A tap box needs a terminal that joins its ground cable, 6 AWG to 2/0 copper, to a flat tinned copper plate and carries a fault of 10 kA for 0.05 s. From the M6 screw that stands out of the plate, the cable arrives from one side, over a flange 4.5 mm high and 31.4 mm away that is there to stop the terminal from turning, and at right angles to this direction a washer leaves 18 mm of room on one side; on the other the plate is flat for 11 mm and then bends out into a spring loop, which stands 13 mm from the screw. The cable is clamped from the front by an M12 x 1.25 set screw with 12 N m, which has to close on a single strand; the box is used in dry rooms, and 1,500 are made a year.

Tang and barrel share one L-shaped section, so the lug is sawn 21 mm wide from an extrusion, then drilled, tapped and tinned. 6061-T6 conducts well and holds a thread. The tin keeps oxide off the joint with the copper plate.

The tang is 5 mm thick with a 6.4 mm hole. Beside the hole 14.6 x 5 = 73 mm² remain. The fault needs about 10,000 x √0.05 / 90 = 25 mm² of aluminium.

The barrel ends 31 mm from the screw, 0.4 mm short of the flange, which stops it after a slight turn. Its 13 mm bore takes 2/0 cable. The bore's floor is 6 mm above the plate, so the strands pass over the 4.5 mm flange.

The set screw presses with 12 / (0.2 x 0.012) = 5 kN. The two 4 mm walls beside the bore carry this at 5,000 / (2 x 4 x 20) = 31 MPa. The thread runs down to 3 mm above the bore's floor, so the screw can close on one strand.

The part in build123d (millimetres):

```python
"""Ground lug."""

from collections import namedtuple
from build123d import *

Lug = namedtuple("Lug", "width tang tang_t barrel height bore bore_at screw pitch screw_l nose key socket stud_hole")
GROUND = Lug(21, 22, 5, 20, 32, 13, 12.5, 12, 1.25, 22, 3, 6, 9, 6.4)


def at_y(y):
    """Sketch plane in x and z, at height y above the copper plate; it faces the plate."""
    return Plane.XZ.offset(-y)


def lug_section(size):
    """The extrusion, about the stud hole."""
    right, left = size.tang / 2, -size.tang / 2 - size.barrel
    with BuildSketch() as sketch:
        Polygon((left, 0), (right, 0), (right, size.tang_t), (-right, size.tang_t), (-right, size.height), (left, size.height), align=None)
        fillet(sketch.vertices(), 1.5)
    return sketch.sketch


def screw_x(size):
    return -(size.tang + size.barrel) / 2


def tap_end(size):
    """The thread runs past the bore's middle, so that the screw's nose reaches the floor."""
    return size.bore_at - size.bore / 2 + size.nose


size = GROUND

with BuildPart() as part:
    extrude(lug_section(size), amount=size.width / 2, both=True)
    with Locations(Plane.YZ), Locations((size.bore_at, 0)):
        Hole(size.bore / 2)
    with Locations(Plane.XZ):
        Hole(size.stud_hole / 2)
    with BuildSketch(at_y(size.height)):
        with Locations((screw_x(size), 0)):
            Circle(size.screw / 2)
    extrude(amount=size.height - tap_end(size), mode=Mode.SUBTRACT)

result = part.part
```
